The painted plastic hood of a robot's camera head has a slim tower, and each of its two opposite sides needs a flat, round field for a name sign, about 75 mm across. The tower's side is curved both ways. At the field's centre it lies about 48.5 mm from the lens axis; 39 mm to the left or right it falls back by some 3 mm, and from the field's lower edge to its upper one it falls back by nearly 6 mm. The sign's face should stand upright, no more than 55 mm from the axis. It moves quickly with the head but carries no load. Two per head make 200 a year.

The front must be flat and the back must fit a surface that curves two ways, so the thickness changes everywhere. Printing in PA12 powder gives such a back directly. A mould for 200 small pieces a year would not pay.

The disc is 78 mm across, and its face stands 52.5 mm from the lens axis. That leaves 4 mm of material in the middle and some 7 mm at the top. At the lower edge it is about 2.5 mm inside the bevel but only 1 mm at the rim, which can still be printed and is backed by the tower. The disc is stiff enough and still light on a moving head.

The back copies the tower's surface, with a gap of 0.04 mm in the model. A print is true only to some 0.3 mm, and the hood varies too, so the adhesive must be a thick two-part one that fills gaps of up to 1 mm. Bonding over the whole back needs no screws, so the sign's field stays unbroken.

A bevel, 2.5 mm wide and 1.5 mm deep, leads from the 73 mm flat face to the rim. It softens the edge and holds paint better than a sharp corner. The piece is smoothed and painted like the hood.

The model, in CadQuery:

```python
"""Badge. Bonded on, so that the hood leaves a plain mould."""

import math
import cadquery as cq

SLIP = 0.04
MOUTH_Z = -108
RIM_H = 10
HOOD_ROWS = ((-140, -112.5, 112.5, 112.5, 8), (MOUTH_Z + RIM_H, -110, 110, 110, 8), (-66, -108, 108, 108, 8), (-44, -102, 102, 102, 7), (-20, -83, 83, 83, 7), (2, -64, 64, 64, 6), (28, -54, 54, 53, 6), (80, -51, 51, 51, 6), (196, -47, 47, 48.5, 6))
BADGE_D, BADGE_Y, BADGE_Z = 78, 52.5, 149  # the round boss on each side of the tower


def section(z, x0, x1, half, n):
    """The outline across Z at z: x0 to x1 wide on the parting, half high to each side. n: 2 an ellipse, 6 nearly square."""
    x, wide, edges, spans = (x0 + x1) / 2, (x1 - x0) / 2, [], 16
    fine = []
    for k in range(401):
        c, rise = math.cos(k * math.pi / 400), math.sin(k * math.pi / 400) ** (2 / n) if 0 < k < 400 else 0
        fine.append((x + wide * math.copysign(abs(c) ** (2 / n), c), half * rise))
    run = [0]
    for a, b in zip(fine, fine[1:]):
        run.append(run[-1] + math.dist(a, b))
    spots = [fine[0]]
    for k in range(1, spans):
        s = run[-1] * k / spans
        i = sum(r <= s for r in run) - 1
        t = (s - run[i]) / (run[i + 1] - run[i])
        spots.append([a + (b - a) * t for a, b in zip(fine[i], fine[i + 1])])
    spots.append(fine[-1])
    for side in (1, -1):
        ways = [cq.Vector(0, way * side * run[-1] / spans, 0) for way in (1, -1)]
        points = [cq.Vector(u, side * v, z) for u, v in spots]
        edges.append(cq.Edge.makeSpline(points, tangents=ways, parameters=list(range(spans + 1)), scale=False))
    return cq.Wire.assembleEdges(edges)


def drum(row, depth, taper):
    """Rows that close an end over depth as a drum, its rim as full as the section and its sides leaning in by taper."""
    z, x0, x1, half, n = row
    x, wide = (x0 + x1) / 2, (x1 - x0) / 2
    rows = []
    for f in (0.1, 0.2, 0.3, 0.4, 0.5, 0.6, 0.7, 0.8, 0.87, 0.93, 0.97, 0.99, 1):
        out = math.sqrt(1 - f * f)
        high = min(half * (1 - out ** n) ** (1 / n) - taper * abs(depth) * out, 25 * abs(depth) * (1 - out))
        rows.append((z + depth * (1 - out), x - wide * f, x + wide * f, high, n - (n - 2) * (1 - f) ** 2 * 0.7))
    return rows


def even(rows):
    """Rows at even steps, on curves that pass through the given ones and never overshoot them."""
    steps = [math.hypot(b[0] - a[0], max(abs(v - u) for u, v in zip(a[1:4], b[1:4]))) for a, b in zip(rows, rows[1:])]
    rates = [[(v - u) / h for u, v in zip(a, b)] for a, b, h in zip(rows, rows[1:], steps)]
    slopes = [rates[0], *([2 * p * q / (p + q) if p * q > 0 else 0 for p, q in zip(a, b)] for a, b in zip(rates, rates[1:])), rates[-1]]
    out, count = [], min(max(round(sum(steps) / 12), 10), 40)
    for i in range(count):
        s, k = i * sum(steps) / (count - 1), 0
        while k < len(steps) - 1 and s > steps[k]:
            s, k = s - steps[k], k + 1
        t, h = s / steps[k], steps[k]
        out.append([(1 + 2 * t) * (1 - t) ** 2 * a + t * (1 - t) ** 2 * h * p + t * t * (3 - 2 * t) * b + t * t * (t - 1) * h * q for a, b, p, q in zip(rows[k], rows[k + 1], slopes[k], slopes[k + 1])])
    return out


def hood_body():
    """A smooth solid through the hood's rows (along, from, to, half width, fullness), upright, with a drum at the top."""
    *rest, last = HOOD_ROWS
    rows = [*rest, *reversed(drum(last, -47, 0.03))]
    return cq.Solid.makeLoft([section(*row) for row in even(rows)])


badge = (
    cq.Workplane("XY", origin=(0, 0, BADGE_Z))
    .polyline([
        (0, BADGE_Y),
        ((BADGE_D - 5) / 2, BADGE_Y),
        (BADGE_D / 2, BADGE_Y - 1.5),
        (BADGE_D / 2, BADGE_Y - 12),
        (0, BADGE_Y - 12),
    ])
    .close()
    .revolve(360, (0, 0), (0, 1))
    .cut(cq.Workplane(obj=hood_body()).translate((0, SLIP, 0)))
)

result = badge
```
